We need the removable top, back and bottom of a mains distribution box. Measure from the lower left corner of the box's front: x right, y back, z up.

The fixed part is 426 x 85 x 84 mm deep, in 1.5 mm sheet: front, two ends, and 18 mm lips along their top and bottom edges. Yours slides in from behind, under the lips. M3 x 5 countersunk screws come through them, top and bottom, at x 40, 213, 386 with y 11, and x 11, 415 with y 56.

On the back:
- a floating connector at (273, 26) needs a 57 x 25 opening and M3 press studs 35 mm either side;
- M3 clinch nuts, 4.2 mm shank, at (238, 46) and (308, 46);
- an M5 press stud at (328, 26);
- a fixed 8 mm post passes at (102.5, 13);
- a wire bundle is tied at (205, 44) with a 3.6 x 1 mm tie that may not stand proud outside.

The connector takes 150 N. Indoors; 2,000 yearly.

A single U does all three faces, so two bends replace separate covers and their seams. It is 1.2 mm galvanised steel, turret-punched, bent and powder-coated. The 150 N on the connector spreads through top and bottom into ten screws, 15 N each on average.

It sits 0.4 mm inside the lips, which leaves room for paint and bend error. The back runs wider than the top and bottom, to within 0.4 mm of the ends, to close the case there.

Sheet of 1.2 mm holds little more than two M3 threads. The screw holes are therefore drawn into collars 1.1 mm deeper, giving 2.3 mm of thread with no loose nuts.

For the bundle, a 16 x 4 mm strip is lanced inward by 2.5 mm. That leaves a 1.3 mm gap for the 1 mm tie, which stays within the back's outer face. The post gets a 10 mm hole, 1 mm clear all round.

CAD program (FreeCAD, mm):

```python
"""Shell."""

import FreeCAD as App
import Part
from FreeCAD import Vector

T = 1.2
WALL = 1.5  # sheet of the fixed part
R = 2 * T  # every bend in steel has an inside radius of one thickness
COLLAR_H = 1.1
CLINCH_M3_HOLE = 4.2
W, H, D = 426, 85, 84
SHELL_FRONT, SHELL_PLAY = 5, 0.4  # play a side, for bends and paint
SHELL_IN, SHELL_SIDE = WALL + SHELL_PLAY, 2 * WALL + SHELL_PLAY
SCREW_IN = 11  # case screws from the edges
CASE_SCREWS = [(x, SCREW_IN) for x in (40, W / 2, W - 40)] + [(x, 56) for x in (SCREW_IN, W - SCREW_IN)]
TAB_X = (102.5, 410)
POST = (TAB_X[0], 13)  # the fixed post
POST_HOLE = 10  # passes that post through the back
BRIDGE_L, BRIDGE_W, BRIDGE_H = 16, 4, 2.5  # the wire bundle is tied to this bridge
ANCHOR_X = 205
ANCHOR_Z = 44
DOCK_X = 273
DOCK_Z = 26
DOCK_WINDOW = (57, 25)
DOCK_EARS = (-35, 35)
SHIELD_Z = 46
BOND_X = 328  # the shell's earth stud, level with the dock


def bent_box(length, depth, height, origin, radius):
    """Box with its two long back edges rounded."""
    box = Part.makeBox(length, depth, height, origin)
    back_y = origin.y + depth
    edges = [
        e
        for e in box.Edges
        if e.BoundBox.XLength > length / 2 and abs(e.CenterOfMass.y - back_y) < 0.01
    ]
    return box.makeFillet(radius, edges)


def back_window(x, z, width, height):
    """Rectangular opening through the back, centred on x, z."""
    return Part.makeBox(width, T, height, Vector(x - width / 2, D - T, z - height / 2))


def back_hole(x, z, diameter):
    """Round opening through the back."""
    return Part.makeCylinder(diameter / 2, T, Vector(x, D, z), Vector(0, -1, 0))


length, depth, height = W - 2 * SHELL_SIDE, D - SHELL_FRONT, H - 2 * SHELL_IN
inside = bent_box(length, depth - T, height - 2 * T, Vector(SHELL_SIDE, SHELL_FRONT, SHELL_IN + T), R - T)
shell = bent_box(length, depth, height, Vector(SHELL_SIDE, SHELL_FRONT, SHELL_IN), R).cut(inside)

# the back runs on to the fixed part's ends
back = Part.makeBox(W - 2 * SHELL_IN, T, height - 2 * R, Vector(SHELL_IN, D - T, SHELL_IN + R))
shell = shell.fuse(back).removeSplitter()

openings = [back_window(DOCK_X, DOCK_Z, *DOCK_WINDOW)]
openings += [back_hole(DOCK_X + x, DOCK_Z, 3) for x in DOCK_EARS]
openings.append(back_hole(BOND_X, DOCK_Z, 5))
openings += [back_hole(DOCK_X + x, SHIELD_Z, CLINCH_M3_HOLE) for x in DOCK_EARS]
openings.append(back_hole(*POST, POST_HOLE))
openings.append(back_window(ANCHOR_X, ANCHOR_Z, BRIDGE_L, BRIDGE_W))
shell = shell.cut(openings)

# lanced bridge for a cable tie
foot, top = BRIDGE_L / 2, BRIDGE_L / 2 - BRIDGE_H
outside = [(ANCHOR_X + x, D - y) for x, y in ((-foot, 0), (-top, BRIDGE_H), (top, BRIDGE_H), (foot, 0))]
outline = outside + [(x, y - T) for x, y in reversed(outside)]
points = [Vector(x, y, ANCHOR_Z - BRIDGE_W / 2) for x, y in outline]
bridge = Part.Face(Part.makePolygon(points + points[:1])).extrude(Vector(0, 0, BRIDGE_W))
shell = shell.fuse(bridge)

# collars of the case screws, inward from the top and the bottom
collars, holes = [], []
for z, inward in ((H - SHELL_IN, -1), (SHELL_IN, 1)):
    for x, y in CASE_SCREWS:
        base, axis = Vector(x, y, z), Vector(0, 0, inward)
        collars.append(Part.makeCylinder((3 + T) / 2, T + COLLAR_H, base, axis))
        holes.append(Part.makeCylinder(3 / 2, T + COLLAR_H, base, axis))
shell = shell.fuse(collars).cut(holes).removeSplitter()

result = shell
Part.show(result)
```
